From neutral to the first input tap, an autotransformer needs a fan-cooled coil of 160 turns that carries 14 A at up to 110 °C. With y to the front from the core leg's axis and z from the coil's middle, it sits on an insulating tube of 49 × 75 mm, 107 mm high, inside a sleeve of the same height and 73 × 99 mm bore, with 4 mm left between for air; insulating end plates begin at z ±53.5 and reach y 39.5, and copper needs 6.3 mm of creepage to the earthed core. A neutral lead is soldered on at the upper front, and at the lower front the coil joins another winding's tail at x −11, whose inner face lies at y 50.5 down to z −67; 1,200 coils a year.

Neutral connects at the top and the tap at the bottom, so the number of layers must be odd. Five layers of 32 turns make 160, starting innermost at the top and finishing outermost at the bottom.

The enamelled copper strip is 2.65 × 1.32 mm, or 3.28 mm² with its corners rounded to 0.5 mm: 14 A over 3.28 mm² is 4.3 A/mm². A layer needs 32 × 2.65 = 85 mm of the 94 mm winding height, and the rest goes to enamel and play. The turns stop (107 − 94) / 2 = 6.5 mm short of the tube's ends, which covers the 6.3 mm of creepage for the turns, but the upper tail comes nearer. If it stepped forward halfway across this margin, 3.25 mm beyond the turns, it would pass 3.3 mm from the tube's end, and across the 1.5 mm wall and the 1 mm gap behind it the core would be only 3.3 + 1.5 + 1 = 5.8 mm away, 0.5 mm too near. So the tails step forward 2 mm beyond the turns, which gives the upper one 4.4 + 1.5 + 1 = 6.9 mm. Five layers with paper build 8 mm, to 65 × 91 mm outside, which leaves the 4 mm air duct.

Both ends are folded out at x −11 as tails 20 mm long. Each steps forward before it reaches the end plate: the upper one starts behind the plate's front edge, and the lower one has to reach the other winding's tail. The last 10 mm run straight, and the lower one lies flat against the other winding's tail for soldering.

CAD program (OpenSCAD, mm):

```openscad
// Common winding. From neutral, innermost at the top, to the first input tap, outermost at the bottom.

$fn = 96;

YOKE_PITCH = 158;
LIMB = 44;
STACK = 70;
CORE_WINDOW = YOKE_PITCH - LIMB;
CHEEK_T = 3;
COIL_PLAY = 1;
COIL_H = CORE_WINDOW - 2 * CHEEK_T - COIL_PLAY;
END_MARGIN = 6.5;  // of tube and sleeve beyond the turns
WINDING_H = COIL_H - 2 * END_MARGIN;
// builds, from the tube's bore
COMMON = [1.5, 9.5];
BARRIER = [13.5, 14];
SERIES = [14, 25];
COMMON_LAYERS = [32, 32, 32, 32, 32];
COMMON_STRIP = [2.65, 1.32];
COARSE_STRIP = [4.5, 2.24];
TAIL = 20;
TAIL_LAP = 10;
TAIL_STEP = 2;  // from the turns to the middle of the strip where it steps forward; halfway across the margin, the upper tail would lie too near the core
TAIL_INSET = 1.6;
COARSE_TAIL_X = [-11, 10, -33];
eps = 0.01;

function heading(a, b) = atan2(b[1] - a[1], b[0] - a[0]);
function left(angle) = [-sin(angle), cos(angle)];

// The arc round corner b, at distance d to the left of a middle line of bend radius r
function bend(a, b, c, r, d) =
    let (
        start = heading(a, b),
        change = heading(b, c) - start,
        turn = change > 180 ? change - 360 : change < -180 ? change + 360 : change,
        side = sign(turn),
        centre = b - r * tan(abs(turn) / 2) * [cos(start), sin(start)] + side * r * left(start),
        steps = ceil(abs(turn) * $fn / 360)
    )
    [for (i = [0:steps]) centre + (d - side * r) * left(start + turn * i / steps)];

// One face of the sheet, at distance d to the left of its middle
function sheet_side(points, r, d) =
    let (n = len(points))
    concat(
        [points[0] + d * left(heading(points[0], points[1]))],
        [for (i = [1:n - 2]) each bend(points[i - 1], points[i], points[i + 1], r, d)],
        [points[n - 1] + d * left(heading(points[n - 2], points[n - 1]))]
    );

// The section of a sheet whose middle runs through the points.
module folded(points, t) {
    near = sheet_side(points, 1.5 * t, t / 2);
    far = sheet_side(points, 1.5 * t, -t / 2);
    polygon(concat(near, [for (i = [len(far) - 1:-1:0]) far[i]]));
}

module coil_outline(build) {
    offset(r = COIL_PLAY + build)
        square([LIMB, STACK], center = true);
}

// The room that the turns fill
module coil_layer(builds, height = WINDING_H) {
    linear_extrude(height, center = true)
        difference() {
            coil_outline(builds[1]);
            coil_outline(builds[0]);
        }
}

COMMON_TAIL_BUILD = SERIES[0] + TAIL_INSET - (COARSE_STRIP[1] + COMMON_STRIP[1]) / 2;  // the finish lies on the start of the coarse winding

// From its layer across the margin, clear of the end plate, and out along the sleeve; z = 0 is the middle of the coil.
module common_tail(build) {
    wide = COMMON_STRIP[0];
    t = COMMON_STRIP[1];
    wall = BARRIER[0] - t / 2;
    line = [
        [build, -eps],  // rooted in the turns
        [build, TAIL_STEP],
        [wall, TAIL_STEP],
        [wall, END_MARGIN + 1],
        [COMMON_TAIL_BUILD, TAIL - TAIL_LAP],
        [COMMON_TAIL_BUILD, TAIL]
    ];
    translate([COARSE_TAIL_X[0], STACK / 2 + COIL_PLAY, WINDING_H / 2])
        rotate([90, 0, 90])
            linear_extrude(wide, center = true)
                folded(line, t);
}

half_layer = (COMMON[1] - COMMON[0]) / len(COMMON_LAYERS) / 2;

union() {
    coil_layer(COMMON);
    common_tail(COMMON[0] + half_layer);
    mirror([0, 0, 1])
        common_tail(COMMON[1] - half_layer);
}
```
